Pallets are set down on this removable deck over a robot's side leg, day after day.

Datum: x outward from the robot's middle, y from the drive axle.
- It lies on a flat frame with openings up to 215 mm wide across x.
- M5 threads at (572, 0), (572, ±353), (495, ±515), (333, ±548) and (333, ±77).
- Worst load: a pallet block of 100 mm (x) by 145 mm (y), with 1.64 kN, anywhere over an opening.
- A rubber strip, 186 x 716 mm, is stuck on at x = 473; nothing may stand above it.
- Corner covers below have faces at x = 592 and y = ±617, with a 104 mm corner radius.
- A moving fork passes inside x = 296.
- Hands lift it off for service. Needed: 600 a year.

The block over an opening settles the thickness. Its moment is 1640 x (215/4 - 100/8) = 67.7 N m. On a strip as wide as the block, 4 mm sheet sees 175 MPa, which S235 carries. At 3 mm it would be 311 MPa, and the deck would stay bent.

I cut it flat by laser, countersink it, chamfer its edges for the hands that lift it, and powder coat it. Nine countersunk M5 screws sit flush, clear of the pallet.

The outline is 1224 mm long. It reaches x = 592 over the covers, with 100 mm corners that follow theirs, and draws in to 584 along the middle. The inner edge at x = 312 stays 16 mm from the fork. Both ends are alike, so one piece, turned round, fits either leg.

The part in CadQuery (millimetres):

```python
"""Side deck."""

import cadquery as cq

SIDES = (1, -1)  # toward +y, toward -y
CLEAR = {3: 3.4, 4: 4.5, 5: 5.5, 6: 6.6, 8: 9}  # clearance holes
SUNK_HEAD = 2.24  # ISO 10642 head, in screw diameters
HALF_W = 592
DECK_T, DECK_R, DECK_Y, DECK_IN, DECK_WAIST, WAIST_Y = 4, 100, 612, 312, 584, (330, 350)
SIDE_DECK_SCREWS = [(572, 0)] + [(x, e * y) for x, y in ((495, 515), (333, 548), (572, 353), (333, 77)) for e in SIDES]


def both_ways(half):
    """An outline that is symmetric about y = 0, from its half."""
    return [*half, *((x, -y) for x, y in reversed(half))]


deck = (
    cq.Workplane("XY")
    .polyline(both_ways([(DECK_WAIST, WAIST_Y[0]), (HALF_W, WAIST_Y[1]), (HALF_W, DECK_Y), (DECK_IN, DECK_Y)]))
    .close()
    .extrude(DECK_T)
    .edges("|Z and <X")
    .fillet(6)
    .edges("|Z and >X and (>Y or <Y)")
    .fillet(DECK_R)
    .faces(">Z")
    .workplane(origin=(0, 0, 0))
    .pushPoints(SIDE_DECK_SCREWS)
    .cskHole(CLEAR[5], SUNK_HEAD * 5, 90)
)

result = deck
```
